A removable disinfectant tank goes forward into a robot over a sill, is lowered into the drip tray and needs something to come up against. Take the tank's front wall as datum: the stop's face belongs 1 mm ahead of it, and the pump's foot begins 22 mm ahead. The tank's lower edge is rounded to 14 mm. Two M4 threads lie under the tray floor, 14 mm ahead of the wall and 44 mm apart. The full tank weighs 6.3 kg, and braking down a ramp pushes it forward with 15 N. Disinfectant drips here. We build 20 robots a year.

An angle is enough: a foot under two screws and an upright for the tank to touch. I cut it from 1.52 mm stainless steel 304, because it stands in spilled disinfectant, and bend it once.

The upright is 40 mm high. The lowest 14 mm faces only the tank's rounded edge, so 26 mm is left to meet the flat wall. It is 70 mm wide. With all 15 N at the top edge, the bend sees 15 × 38.5 / (70 × 1.52² / 6) = 21 MPa, far below what this steel yields at. The foot is 20 mm long and ends 1 mm short of the pump. Its 4.5 mm holes sit 13 mm from the upright's face, which keeps the 7 mm screw heads clear of the bend.

CAD program (CadQuery, mm):

```python
"""Tank stop.

y = 0 is the face toward the tank, 1 mm ahead of the tank's front wall; forward is -y. z = 0 is the tray floor.
"""

import cadquery as cq

SKIN = 1.52
CLEAR = {3: 3.4, 4: 4.5, 5: 5.5, 6: 6.6, 8: 9}  # clearance holes for screws


def pair(x, y):
    return [(x, y), (-x, y)]


TANK_STOP = (70, 20, 40)
TANK_STOP_HOLES = pair(22, -13)

width, foot, height = TANK_STOP
stop = (
    cq.Workplane("YZ")
    .polyline([(-foot, 0), (0, 0), (0, height), (-SKIN, height), (-SKIN, SKIN), (-foot, SKIN)])
    .close()
    .extrude(width / 2, both=True)
)
stop = stop.edges(cq.selectors.NearestToPointSelector((0, 0, 0))).fillet(2 * SKIN)
stop = stop.edges(cq.selectors.NearestToPointSelector((0, -SKIN, SKIN))).fillet(SKIN)
stop = stop.cut(cq.Workplane("XY").pushPoints(TANK_STOP_HOLES).circle(CLEAR[4] / 2).extrude(SKIN))

result = stop
```
